A patrol robot needs a removable cover over its nose and electronics. Mechanics take it off for every battery change. 150 a year; tooling money is short.

Datum: the ground under the middle of the front axle.
- It rests on six M6 points: 143 mm to each side, 50 ahead, 789 up; 120 to each side, 560 behind, 665 up; 150 to each side, 700 behind, 665 up.
- An 18 kg load may be bolted through the rear four.
- Sensors reach 757 up from 150 ahead onward, other equipment 706 in the nose and 650 behind the axle.
- It must lap the lower body's rim, 703 up at the axle and 658 up 66 mm behind it, and close on a rubber seal 738 behind, 665 up.
- Farther back its sides hang over the fixed rear deck, about 10 mm clear of it, and the fans' air leaves through that gap.
- Stay within 390 to each side and 300 ahead.

A hand leans on it with 200 N. Sun, hail, -25 to +55 °C.

The cover is over a metre long and 0.75 m wide. An injection mould that size cannot be paid for by 150 a year, so I form it from ASA sheet over one raised tool. ASA stands sunlight and is coloured through, so it needs no paint.

Forming sets the shape: open below, sides spreading outward so it lifts off the tool, and every crease blended so the sheet does not thin at a sharp edge. The wall is 3 mm, and flat facets meeting at folds stiffen it under a hand. The top is about 810 mm up over the nose and falls to a flat saddle at 668, where the load bolts down onto the supports, not onto free skin.

The side edges are straight, so the shell stands steady on the router that trims it. Its upright cut through the sloping wall leaves the front rim as a blade of 22 to 31 degrees, just where mechanics grip it. So the blade's tip is filed off, 5 mm under the rim's outer edge at the nose and 3.5 mm under it elsewhere. The rim then ends about 1 mm thick at its thinnest, and still laps the lower body's rim by 8 mm at the axle and 66 mm behind it, but by only 3 mm at 250 mm behind, where that rim is 528 up. Sandpaper rounds the two corners of that end to a radius of 0.5 mm; the model shows the filed end and only notes the sanding. Six 6.6 mm holes take the screws. They allow only 0.6 mm of movement. From +20 to -25 °C the plastic shrinks about 0.07 mm per metre and degree more than the aluminium frame: 0.75 m × 45 × 0.07 = 2.4 mm between the front and rear screws; in hot sun it grows about 3 mm. The folds are too stiff to give the rest, but the two front supports are not. Each is an aluminium rod 15.9 mm thick that stands free for 281 mm, and 29 N at its top bends it by 1 mm. Frost puts 1.8 × 29 = 52 N on each, hot sun 2.4 × 29 = 70 N, which is 50 N/mm² at the rod's foot, about a fifth of what the alloy bears. So the holes can stay round. To refit a cold hood, put the front screws in first, then push it toward the tail with about 100 N until the rear ones start.

The part in FreeCAD (millimetres):

```python
"""Hood. Its corners are given from the brief's datum: x to the left, y to the tail, z up.
The finished solid stands on its side edges: its origin is 256 behind that datum and 524 up, and it is tipped 4.2 degrees, nose up."""

import math
import FreeCAD as App
import Part
from FreeCAD import Vector

X = Vector(1, 0, 0)
Z = Vector(0, 0, 1)
SIDES = (1, -1)  # left, right
CLEAR = {2.5: 2.9, 3: 3.4, 4: 4.5, 5: 5.5, 6: 6.6, 8: 9, 10: 10.5}  # clearance holes


def pairs(*points):
    """Each point of the left side and its mirror image."""
    return [Vector(s * x, y, z) for x, y, z in points for s in SIDES]


def both(points):
    """A left half outline, closed by its mirror image."""
    return points + [Vector(-p.x, p.y, p.z) for p in reversed(points[1:-1])]


def polygon(points):
    return Part.Face(Part.makePolygon(points + points[:1]))


def bezier(rows):
    """A Bezier face from its rows of poles."""
    surface = Part.BezierSurface()
    surface.increase(len(rows) - 1, len(rows[0]) - 1)
    for u, row in enumerate(rows, 1):
        for v, pole in enumerate(row, 1):
            surface.setPole(u, v, pole)
    return surface.toShape()


SKIN, CREASE_R, CREASE_W = 3, 15, (3, 12)  # wall; radius of the creases; least and most that a crease takes off each facet
SADDLE_Z = 668
BONNET_Z = 792
FOOT_Z = 440  # the hood's and the deck's forming tools end here


def skirt(crease, edge):
    """Corners and facets from a shell's lowest crease, past its trimmed edge, down to the tool's foot."""
    corners, middle = {}, Vector(0, (edge[0][1] + edge[-1][1]) / 2, 0)
    for k, (c, e) in enumerate(zip(crease, edge)):
        hem = Vector(*e) * 2 - Vector(*c)
        foot = Vector(hem.x, hem.y, 0) + (Vector(hem.x * 2, hem.y, 0) - middle).normalize() * ((hem.z - FOOT_Z) * 0.12)
        corners.update({f"L{k}": c, f"M{k}": (hem.x, hem.y, hem.z), f"F{k}": (foot.x, foot.y, FOOT_Z)})
    bands = [f"{a}{k} {b}{k} {b}{k + 1} {a}{k + 1}" for a, b in ("LM", "MF") for k in range(len(edge) - 1)]
    return corners, bands + [" ".join(f"F{k}" for k in reversed(range(len(edge))))]


HOOD_EDGE = [(0, -287, 763), (134, -218, 760), (179, -170, 714), (243, 0, 698), (276, 62, 656), (373, 256, 524), (339, 627, 551), (173, 766, 654), (0, 776, 654)]
HOOD_LIP = [(0, -281, 779), (129, -213, 775), (171, -164, 731), (235, 4, 716), (266, 71, 674), (361, 262, 545), (328, 620, 569), (164, 750, SADDLE_Z), (0, 759, SADDLE_Z)]
HOOD = {"p0": (0, -212, 808), "p1": (54, -178, 805), "p2": (46, -105, 810), "p3": (0, -92, 811), "c3": (0, 70, BONNET_Z), "s1": (120, -135, BONNET_Z), "s2": (190, -40, BONNET_Z),
        "s3": (204, 62, BONNET_Z), "s4": (207, 130, 772), "c4": (0, 130, 777), "s5": (204, 330, 686), "c5": (0, 330, 688), "s6": (198, 430, SADDLE_Z), "c6": (0, 430, SADDLE_Z)}
HOOD_FACETS = ["L0 L1 p1 p0", "L1 s1 p1", "p0 p1 p2 p3", "p1 s1 p2", "p2 s1 c3", "p3 p2 c3", "s1 s2 s3 c3", "L1 L2 s2 s1", "L2 L3 s2", "L3 L4 s3 s2", "L4 L5 s4 s3",
               "L5 s5 s4", "L5 s6 s5", "L5 L6 L7 s6", "c3 s3 s4 c4", "c4 s4 s5 c5", "c5 s5 s6 c6", "c6 s6 L7 L8"]


def form(depth=0):
    """The hood's faceted form with every crease and corner blended: its outer face, or at depth SKIN the face of its tool."""
    more_corners, more_facets = skirt(HOOD_LIP, HOOD_EDGE)
    at = {n: Vector(*p) for n, p in {**HOOD, **more_corners}.items()}
    twin = {n: n + "'" if p.x else n for n, p in at.items()}
    at.update({twin[n]: Vector(-p.x, p.y, p.z) for n, p in list(at.items())})
    rings = [f.split() for f in HOOD_FACETS + more_facets]
    rings += [[twin[n] for n in reversed(ring)] for ring in rings]
    before, after, normal = {}, {}, {}  # a facet's corner goes by the edge (a, b) that leaves it
    for ring in rings:
        whole = sum((at[a].cross(at[b]) for a, b in zip(ring, ring[1:] + ring[:1])), Vector()).normalize()
        for k, a in enumerate(ring):
            p, b = ring[k - 1], ring[(k + 1) % len(ring)]
            before[a, b], after[p, a] = p, b
            normal[a, b] = (at[b] - at[a]).cross(at[p] - at[a]).normalize() if len(ring) == 4 else whole
    way = {(a, b): (at[b] - at[a]).normalize() for a, b in before}
    across = {(a, b): (a, after[b, a]) for a, b in before}
    width = {e: min(max(CREASE_R * math.tan(normal[e].getAngle(normal[across[e]]) / 2), CREASE_W[0]), CREASE_W[1]) for e in before}
    sine = {(a, b): way[a, b].cross(way[a, p]).dot(normal[a, b]) for (a, b), p in before.items()}
    run = {}  # how far along each crease the corner's blend reaches
    for (a, b), other in across.items():
        need = max(width[a, before[a, b]] / max(abs(sine[a, b]), 0.5), width[other] / max(abs(sine[other]), 0.5))
        run[a, b] = min(need, 0.4 * (at[b] - at[a]).Length)
    ridge = {e: at[e[0]] + way[e] * run[e] - (normal[e] + normal[o]) * (depth / (1 + normal[e].dot(normal[o]))) for e, o in across.items()}
    start = {}  # where the blends leave each facet's corner
    for (a, b), p in before.items():
        u, v = way[a, b], way[a, p]
        if sine[a, b] > 0.5 or u.dot(v) > 0:
            inward = u * run[a, b] + v * run[a, p]
        else:
            inward = normal[a, b].cross(u - v).normalize() * max(width[a, b], width[a, p])
        start[a, b] = at[a] + inward - normal[a, b] * depth
    inner = {(a, b): (ridge[a, b] + ridge[a, p]) / 2 for (a, b), p in before.items()}
    middle = {}
    for a in at:
        near = [p for e, p in inner.items() if e[0] == a]
        middle[a] = sum(near, Vector()) / len(near)

    def blend(corner, crease, other):
        return [start[corner], (start[corner] + ridge[crease]) / 2, (start[corner] + start[other] + ridge[crease] * 2) / 4]

    faces = []
    for (a, b), p in before.items():
        e, far = (a, b), (b, after[a, b])
        out, back = blend(e, e, across[e]), blend(e, (a, p), (a, p))
        faces.append(bezier([blend(far, (b, a), (b, a)), out]))
        faces.append(bezier([out, [back[1], inner[e], (inner[e] + inner[across[e]]) / 2], [back[2], (inner[e] + inner[a, p]) / 2, middle[a]]]))
    for ring in rings:
        q = [start[e] for e in zip(ring, ring[1:] + ring[:1])]
        twisted = len(q) == 4 and abs((q[3] - q[0]).dot(normal[ring[1], ring[2]])) > 1e-6
        faces.append(bezier([q[:1:-1], q[:2]]) if twisted else polygon(q))
    solid = Part.Solid(Part.Shell(faces))
    if not solid.isValid():
        solid.fix(1e-7, 1e-7, 1e-7)
    return solid


HOOD_POSTS = pairs((143, -50, BONNET_Z), (150, 700, SADDLE_Z))
PAYLOAD_Y = 560
PAYLOAD_SCREWS = pairs((120, PAYLOAD_Y, SADDLE_Z))


def trim_plane(a, b):
    """The hood and the deck are drawn standing on their straight side edges, as they stand on the router."""
    return App.Placement(Vector(0, a[1], a[2]), App.Rotation(Z, X.cross(Vector(*b) - Vector(*a))))


def local(plane, points):
    return [plane.inverse().multVec(Vector(*p)) for p in points]


def plan(plane, edge, first, last):
    """The left half of a shell's outline, run out past the side edge between two of its corners."""
    points = local(plane, edge)

    def past(k, other):
        return points[k] + (points[k] - points[other]).normalize() * 24

    return [Vector(p.x, p.y, 0) for p in (*points[:first], past(first, first - 1), past(last, last + 1), *points[last + 1:])]


def downward(plane, points, d):
    """Cutters for holes straight down through the skin."""
    cutters = []
    for p in points:
        top, low = local(plane, (p + Z, p))
        cutters.append(Part.makeCylinder(d / 2, SKIN + 2, top, low - top))
    return cutters


HOOD_PLANE = trim_plane(*HOOD_EDGE[5:7])
HOOD_PLAN = plan(HOOD_PLANE, HOOD_EDGE, 5, 6)
# Seen from the side: the front rim's blade is filed off below this line, and the corners are then sanded to a radius of 0.5
RIM_END = [Vector(-400, p.y, p.z) for p in local(HOOD_PLANE, [(x, y, z - (3.5 if x else 5)) for x, y, z in HOOD_EDGE[:6]])]
HOOD_HOLES = downward(HOOD_PLANE, HOOD_POSTS + PAYLOAD_SCREWS, CLEAR[6])

# The wall of the form, trimmed to its outline and drilled
to_router = HOOD_PLANE.inverse().toMatrix()
outline = polygon(both(HOOD_PLAN))
hood = outline.extrude(Z * 400).common(form().transformed(to_router))
hood = hood.cut(form(SKIN).transformed(to_router))
hood = hood.cut(HOOD_HOLES)

blade = polygon(RIM_END + [Vector(-400, RIM_END[0].y, RIM_END[-1].z)])
hood = hood.cut(blade.extrude(X * 800))

result = hood
Part.show(result)
```
